A flat 90 mm motor in an exoskeleton's hip needs an end cover that holds the rear shaft bearing and the angle sensor's board, 20 a year. From the aluminium housing's end face, outward positive, the housing offers a 70.05 mm bore and four M3 threads on a 79 mm circle, at 45° to the vertical; the bearing (24 mm outside, 6 wide) lies from -8.5 to -2.5 mm, with a spring washer and shim, 1 mm together, pushing on its outer ring with up to 97 N; the windings reach -3 mm, and the spinning hub leaves a 34 mm hole open from -9.5 mm outward. The sensor board, a 41 mm disc 1 mm thick on two M2 screws 34 mm apart, sits with its underside at 0.5 mm and must see a magnet in the shaft's end, its lead leaves downward, and a flat cap closes the outside.

The cover has to put the bearing in line with the housing, so its 24 mm seat and 70 mm pilot are turned in one chucking from 6061. The housing is aluminium too, so the pilot's fit holds as the motor warms.

The seat is in a boss 30 mm outside, which reaches into the spinning hub with 2 mm to spare all round. It is 7 mm deep: 6 for the bearing and 1 for washer and shim. A 2 mm shoulder takes the washer's push, and its 20 mm opening lets the sensor see the magnet.

The plate between boss and rim is 2.5 mm thick. Its inner face stays 1 mm off the windings, and its outer face carries the board on two M2 threads.

A 66 mm recess, 4.5 mm deep, keeps the board below the rim where the cap lies. A 12 mm slot through the rim lets the lead out.

CAD program (FreeCAD, mm):

```python
"""Motor cover. z points outward, with the housing's end face at z = 89.5; y points up."""

import math
import FreeCAD as App
import Part
from FreeCAD import Vector

CLEAR = {2: 2.4, 3: 3.4, 4: 4.5, 5: 5.5, 6: 6.6}  # ISO 273


def sin(degrees):
    return math.sin(math.radians(degrees))


def cos(degrees):
    return math.cos(math.radians(degrees))


def polar(radius, degrees):
    return radius * cos(degrees), radius * sin(degrees)


def bolt_circle(diameter, count, first=0.0):
    return [polar(diameter / 2, first + 360 * k / count) for k in range(count)]


MOTOR_D = 90
STATOR_D = 70
BALL_D = 24
BALL_W = 6
PRELOAD_GAP = 0.7
PRELOAD_SHIM = 0.3  # picked to the measured pocket and bearing, so that the washer's gap holds within 0.025
CAN_TOP = 89.5
COVER_TOP = 94.5
REAR_BALL_Z = 81
ENCODER_Z = 90
SHAFT_TOP = REAR_BALL_Z + BALL_W
PLUG_SLOT_W = 12
PLUG_SLOT_Z = 90.5
MOTOR_COVER = [(BALL_D, REAR_BALL_Z, 0.3), (30, REAR_BALL_Z, 0.5), (30, 87.5), (STATOR_D, 87.5, 0.3), (STATOR_D, CAN_TOP), (MOTOR_D, CAN_TOP, 0.3),
               (MOTOR_D, COVER_TOP, 1), (66, COVER_TOP, 0.3), (66, ENCODER_Z), (20, ENCODER_Z),
               (20, SHAFT_TOP + PRELOAD_GAP + PRELOAD_SHIM), (BALL_D, SHAFT_TOP + PRELOAD_GAP + PRELOAD_SHIM)]
COVER_SCREWS = bolt_circle(79, 4, 45)
ENCODER_SCREWS = bolt_circle(34, 2)
# at, z, d, depth
COVER_HOLES = [(COVER_SCREWS, COVER_TOP, CLEAR[3], COVER_TOP - CAN_TOP), (ENCODER_SCREWS, ENCODER_Z, 2, 2.5)]


def chamfered(outline):
    """The corners (radius, z) of a turned outline, with its chamfers."""
    corners = [Vector(row[0] / 2, 0, row[1]) for row in outline]
    points = []
    for k, (row, corner) in enumerate(zip(outline, corners)):
        neighbours = corners[k - 1], corners[(k + 1) % len(corners)]
        points += [corner + (n - corner).normalize() * row[2] for n in neighbours] if len(row) > 2 else [corner]
    return points


def half_section(outline):
    points = chamfered(outline)
    return Part.Face(Part.makePolygon(points + points[:1]))


def drill(part, patterns):
    """Cuts patterns of holes into the part."""
    cutters = [Part.makeCylinder(d / 2, depth, Vector(x, y, z - depth))
               for at, z, d, depth in patterns for x, y in at]
    return part.cut(cutters)


cover = half_section(MOTOR_COVER).revolve(Vector(0, 0, 0), Vector(0, 0, 1), 360)
slot_length = MOTOR_D / 2 + 2
cover = cover.cut(Part.makeBox(PLUG_SLOT_W, slot_length, COVER_TOP - PLUG_SLOT_Z,
                               Vector(-PLUG_SLOT_W / 2, -MOTOR_D / 4 - slot_length / 2, PLUG_SLOT_Z)))  # for the encoder's plug and lead
cover = drill(cover, COVER_HOLES)

result = cover
Part.show(result)
```
